Rear bearing, encoder head and drive all hang on this part of a servo motor. Zero is the stator's end face; z runs rearward, x right, y down.

- Stator: 57 square, corners cut back 9.3 to clear the motor's mounting screws, bore 35 H6. Winding parts at radii 18.4 to 25.5 reach z 9.4. A connector, 12.7 × 2.5, passes rearward at (0, 20.6).
- Bearing 608: z 2 to 9, sliding, with a 1 mm spring pack behind (48 N); 45 N across. Shaft 7.9.
- M3 tie screws, 5.7 deep: (−16, −25), (25, −16), (16, 25), (−25, 16).
- Read head, seated at z 14.5: M2.5 at (−18, ±10), 2 mm pegs at (−18, ±5.5). Code disc: 29.
- Drive, from z 21: 53 mm register; M3 at (±16, ±25), 9 deep; 3 mm guide pins at ±(25, 16).
- Side box: M2.5 at z 5.5, y ±11.5, land at x 28.2.

Bearing seat and fit in the bore agree within 0.025. 20,000 yearly.

So many faces on one body suit a die casting in A380, machined where something fits and painted elsewhere. A 3 mm web at z 10.5 to 13.5 divides it: winding in front, encoder behind. The connector passes a slot in that web, 13.7 × 3.5 at its narrowest.

The 34.99 spigot and the bearing seat are turned together to hold 0.025. The seat is 22.01, so the bearing can slide, and ends at z 10, which leaves the spring pack its 1 mm. The shaft passes a 13 mm hole.

The read head stands on a pad 1 mm above the web, so this small face is machined to height instead of the whole web. Reamed holes take its pegs.

Two tie screws share an axis with drive screws. Their drillings meet, but the screw tips stay 6.3 apart. The guide pins are pressed 7 deep into 2.98 holes. Spot faces at x 28.2 give the side box a flat seat on the drafted wall.

The model, in CadQuery:

```python
"""Rear bell."""

from math import radians, tan
import cadquery as cq

FRAME = 57
RELIEF, RELIEF_R, LOBE_R = 9.3, 4.4, 2  # corner reliefs for the mounting screws
FRONT_BELL_L = 17
STACK_L = 40
REAR_BELL_L = 21
STACK_AT = FRONT_BELL_L
REAR_BELL_AT = STACK_AT + STACK_L
DRAFT, CORE_DRAFT, ROOT_R = 1, 2, 0.8
EDGE_BREAK, LEAD_IN = 0.5, 0.4
SCREW_NEAR, SCREW_FAR = 16, 25
TIE_SCREWS = [(-SCREW_NEAR, -SCREW_FAR), (SCREW_FAR, -SCREW_NEAR), (SCREW_NEAR, SCREW_FAR), (-SCREW_FAR, SCREW_NEAR)]
HOUSING_SCREWS = [(x, y) for y in (-SCREW_FAR, SCREW_FAR) for x in (-SCREW_NEAR, SCREW_NEAR)]
TAP_DRILL = {2.5: 2.05, 3: 2.5, 4: 3.3}
WINDING_ROOM_R, HUB_R = 26.2, 17.8
HUB_GROOVE_R, HUB_GROOVE_W, HUB_GROOVE_DEPTH = 14.4, 2.8, 10
SPIGOT_D, SPIGOT_H = 34.99, 1
BEARING_W = 7
SLIDING_SEAT_D = 22.01
SHIM_T = 0.3
WAVE_H = 0.7
PHASE_R = 20.6
REAR_BEARING_AT = 59
REAR_ROOM_DEPTH, REAR_WEB, SHAFT_HOLE_D = 10.5, 3, 13
SEAT_DEPTH = REAR_BEARING_AT + BEARING_W + SHIM_T + WAVE_H - REAR_BELL_AT
FLOOR_AT = REAR_BELL_AT + REAR_ROOM_DEPTH + REAR_WEB
ENCODER_ROOM_R, REGISTER_D, REGISTER_H, REGISTER_PLAY = 24.6, 53, 1.2, 0.06
TIE_THREAD, TIE_DRILL, CASE_THREAD, CASE_DRILL = 7.5, 9.5, 10.5, 12.5
PHASE_SLOT_L, PHASE_SLOT_W = 14.2, 4
HEAD_X, HEAD_PAD_W, HEAD_PAD_H = -18, 6, 1
HEAD_SCREWS, HEAD_PEGS = ([(HEAD_X, side * y) for side in (-1, 1)] for y in (10, 5.5))
HEAD_PEG_D, HEAD_PEG_REAM, HEAD_PEG_DRILL_D, HEAD_PEG_DRILL = 2, 2.2, 1.85, 2.7
GUIDES = [(side * SCREW_FAR, side * SCREW_NEAR) for side in (-1, 1)]  # ISO 2338 pins
GUIDE_D = 3
GUIDE_SUNK = 7
GUIDE_GRIP = 0.02
GUIDE_DRILL_D = 2.8
GUIDE_DRILL = 8
BELL_LAND_X, BELL_LAND_D, BELL_SCREW_DEPTH = 28.2, 9.525, 7
POD_SCREW_Y = 11.5
BELL_SCREWS = [(62.5, side * POD_SCREW_Y) for side in (-1, 1)]
SEAM_BREAK = 0.3


def slope(depth, angle):
    return depth * tan(radians(angle))


def section(*points):
    """Half a section through the z axis; a point is radius, z and, if it is rounded, its corner radius."""
    corners = [p[:2] for p in points]
    sketch = cq.Sketch().polygon(corners + corners[:1])
    for p in points:
        if len(p) == 3:
            sketch = sketch.reset().vertices(cq.selectors.NearestToPointSelector((p[0], p[1], 0))).fillet(p[2])
    return cq.Workplane("XZ").placeSketch(sketch.reset())


def body_outline(z=0):
    """The square of the body, with its corners relieved for the mounting screws."""
    lobes = ">X or <X or >Y or <Y"
    sketch = (
        cq.Sketch()
        .rect(FRAME, FRAME)
        .rarray(FRAME, FRAME, 2, 2)
        .rect(2 * RELIEF, 2 * RELIEF, mode="s")
        .reset()
        .vertices(f"not ({lobes})")
        .fillet(RELIEF_R)
        .reset()
        .vertices(lobes)
        .fillet(LOBE_R)
        .reset()
    )
    return cq.Workplane("XY", origin=(0, 0, z)).placeSketch(sketch)


def winding_room(face, floor):
    """The ring that a bell leaves free for the end turns, from its joint face down to its floor."""
    lean = slope(abs(floor - face), CORE_DRAFT)
    return section((HUB_R, face), (HUB_R + lean, floor, ROOT_R), (WINDING_ROOM_R - lean, floor, ROOT_R), (WINDING_ROOM_R, face))


def hub_groove(top, way):
    """The cored groove between a bell's bearing ring and its spigot."""
    half, floor = HUB_GROOVE_W / 2, top + way * HUB_GROOVE_DEPTH
    narrow = half - slope(HUB_GROOVE_DEPTH, CORE_DRAFT)
    return section((HUB_GROOVE_R - half, top), (HUB_GROOVE_R - narrow, floor, ROOT_R), (HUB_GROOVE_R + narrow, floor, ROOT_R), (HUB_GROOVE_R + half, top))


def blind_hole(d, depth, drill_d, drill, z=0, way=1):
    """A blind tapped or reamed hole from z, with the drill's run-on and point."""
    r = drill_d / 2
    points = [(0, 0), (d / 2, 0), (d / 2, depth), (r, depth), (r, drill), (0, drill + r / tan(radians(59)))]
    return section(*[(a, z + way * b) for a, b in points]).revolve()


def tapped_hole(d, thread, drill, z=0, way=1):
    return blind_hole(d, thread, TAP_DRILL[d], drill, z, way)


def rear_bell_blank():
    """The rear bell before it is drilled."""
    floor, top, seat = FLOOR_AT - REAR_BELL_AT, REAR_BELL_L + REGISTER_H, SLIDING_SEAT_D / 2
    register = (REGISTER_D - REGISTER_PLAY) / 2
    bell = body_outline(SEAM_BREAK).extrude(REAR_BELL_L - SEAM_BREAK, taper=DRAFT)
    bell = bell.faces(">Z").edges().chamfer(EDGE_BREAK)
    bell = bell.union(body_outline(SEAM_BREAK).extrude(-SEAM_BREAK, taper=45))
    bell = bell.cut(winding_room(0, REAR_ROOM_DEPTH).revolve())
    # Spigot into the stator, register into the drive housing
    bell = bell.union(section((0, -SPIGOT_H), (SPIGOT_D / 2 - 0.3, -SPIGOT_H), (SPIGOT_D / 2, 0.3 - SPIGOT_H), (SPIGOT_D / 2, 0), (0, 0)).revolve())
    bell = bell.union(section((0, REAR_BELL_L), (register, REAR_BELL_L), (register, top - 0.3), (register - 0.3, top), (0, top)).revolve())
    bell = bell.cut(hub_groove(-SPIGOT_H, 1).revolve())
    # Sliding seat of the 608 bearing, shaft hole and encoder room
    bell = bell.cut(
        section((0, -SPIGOT_H), (seat + LEAD_IN, -SPIGOT_H), (seat, LEAD_IN - SPIGOT_H), (seat, SEAT_DEPTH), (SHAFT_HOLE_D / 2, SEAT_DEPTH), (SHAFT_HOLE_D / 2, floor),
                (ENCODER_ROOM_R - slope(top - floor, CORE_DRAFT), floor, ROOT_R), (ENCODER_ROOM_R, top), (0, top)).revolve()
    )
    # Faced pad for the read head
    bell = bell.union(
        cq.Workplane("XY", origin=(HEAD_X, 0, floor))
        .slot2D(2 * HEAD_SCREWS[1][1] + HEAD_PAD_W, HEAD_PAD_W, 90)
        .extrude(HEAD_PAD_H, taper=2 * CORE_DRAFT)
    )
    # Slot that the phase header passes, wider where it enters
    phase_slot = cq.Sketch().rect(PHASE_SLOT_L, PHASE_SLOT_W).vertices().fillet(1).reset()
    return bell.cut(
        cq.Workplane("XY", origin=(0, PHASE_R, REAR_ROOM_DEPTH - ROOT_R))
        .placeSketch(phase_slot)
        .extrude(REAR_WEB + ROOT_R, taper=2 * CORE_DRAFT)
    )


pad, guide = FLOOR_AT + HEAD_PAD_H - REAR_BELL_AT, GUIDE_D - GUIDE_GRIP
holes = [(TIE_SCREWS, tapped_hole(3, TIE_THREAD, TIE_DRILL)), (HOUSING_SCREWS, tapped_hole(3, CASE_THREAD, CASE_DRILL, REAR_BELL_L, -1)),
         (GUIDES, blind_hole(guide, GUIDE_SUNK, GUIDE_DRILL_D, GUIDE_DRILL, REAR_BELL_L, -1)), (HEAD_PEGS, blind_hole(HEAD_PEG_D, HEAD_PEG_REAM, HEAD_PEG_DRILL_D, HEAD_PEG_DRILL, pad, -1))]
bell = rear_bell_blank()
for places, hole in holes:
    for x, y in places:
        bell = bell.cut(hole.translate((x, y, 0)))
bell = bell.cut(cq.Workplane("XY").pushPoints(HEAD_SCREWS).circle(2.5 / 2).extrude(REAR_BELL_L))
# Two spot faces with M2.5 for the side box
for d, depth in ((BELL_LAND_D, 1), (2.5, -BELL_SCREW_DEPTH)):
    bell = bell.cut(
        cq.Workplane("YZ", origin=(BELL_LAND_X, 0, 0))
        .pushPoints([(y, station - REAR_BELL_AT) for station, y in BELL_SCREWS])
        .circle(d / 2)
        .extrude(depth)
    )

result = bell
```
